- Job: passes a finger's press on top of a floor robot to a switch on the circuit board below, and returns by itself.
- Datum: the button's axis and the lid's top face. Depths are downward.
- Lid: 18 mm hole, from 0 to 2.4 mm deep.
- Shell under it: 17 mm hole, from 2.5 to 4.8 mm deep. The button goes in from below.
- Shell's screw post: 4.6 mm across, 26 mm toward the robot's front, its end face 9.5 mm deep, cored for a 2.2 mm screw.
- Switch: its top is on the axis, 12.4 mm deep. It must work within 0.5 mm of finger travel.
- The board's surface is 17.4 mm deep.
- Indoors, dusty, pressed by hand.
- 300,000 a year.

The button must move half a millimetre and come back, so I make guide and spring one piece: a cap on a bending arm, moulded in ABS. No separate spring is needed.

- The arm is 6 mm wide and 1.2 mm thick, and is screwed to the post 26 mm away. About 16 mm of it bends. By beam sums it gives 2.2 mm per newton at the cap, so 0.5 mm adds only about 0.2 N to the switch's own force.
- The cap is 16 mm across. This leaves 0.5 mm all round in the shell's hole. It stands 0.2 mm above the lid, where a finger finds it, and its top edge is rounded 0.8 mm.
- It is hollow, with 1.5 mm walls, to avoid a sink mark on the visible face.
- A post in the middle ends 0.2 mm above the switch, so the switch is not held down at rest. It is a cross 4 mm wide, with ribs 0.9 mm thick at the root and 0.7 mm at the tip. A round post of 2.5 mm would spoil the visible face: its root would be 2.7 mm thick behind a 1.5 mm wall, where about 0.9 mm is the most that leaves no sink mark.

The model, in CadQuery:

```python
"""Start button. Its axis is x = y = 0, and the robot's front is -y.
Heights are counted upward from the floor: the lid's top face, the brief's datum, is at z = TOP."""

import math
import cadquery as cq

DRAFT = 0.6
SMALL_CLEAR = 2.5
TOP = 79
BUTTON_D = 16
BUTTON_ARM = 26
BUTTON_ARM_Z = 68.3
BOARD_Z = 60
BOARD_T = 1.6
tan = lambda degrees: math.tan(math.radians(degrees))


def drafted_disc(d, z0, z1, draft=DRAFT):
    """A round prism that has the diameter d at z0 and narrows toward z1."""
    top_radius = d / 2 - (z1 - z0) * tan(draft)
    return (
        cq.Workplane("XZ")
        .polyline([(0, z0), (d / 2, z0), (top_radius, z1), (0, z1)])
        .close()
        .revolve(360, (0, 0, 0), (0, 1, 0))
    )


arm = (
    cq.Workplane("XY", origin=(0, -BUTTON_ARM / 2, BUTTON_ARM_Z))
    .slot2D(BUTTON_ARM + 6, 6, 90)
    .extrude(1.2)
)
cap = drafted_disc(BUTTON_D, BUTTON_ARM_Z, TOP + 0.2).faces(">Z").edges().fillet(0.8)
button = arm.union(cap).cut(drafted_disc(BUTTON_D - 3, BUTTON_ARM_Z, TOP - 1.3))

# a cross, thin enough at its root to leave no sink mark; ends just over the board's 5 mm tact switch
cross_height = TOP - 1 - (BOARD_Z + BOARD_T + 5.2)
growth = 2 * cross_height * tan(0.5)
cross_root = cq.Plane(origin=(0, 0, TOP - 1), xDir=(1, 0, 0), normal=(0, 0, -1))
for x, y in [(4, 0.7), (0.7, 4)]:
    rib = (
        cq.Workplane(cross_root)
        .rect(x + growth, y + growth)
        .extrude(cross_height, taper=0.5)
    )
    button = button.union(rib)

button = button.cut(
    cq.Workplane("XY", origin=(0, -BUTTON_ARM, BUTTON_ARM_Z))
    .circle(SMALL_CLEAR / 2)
    .extrude(TOP - BUTTON_ARM_Z)
)

result = button
```
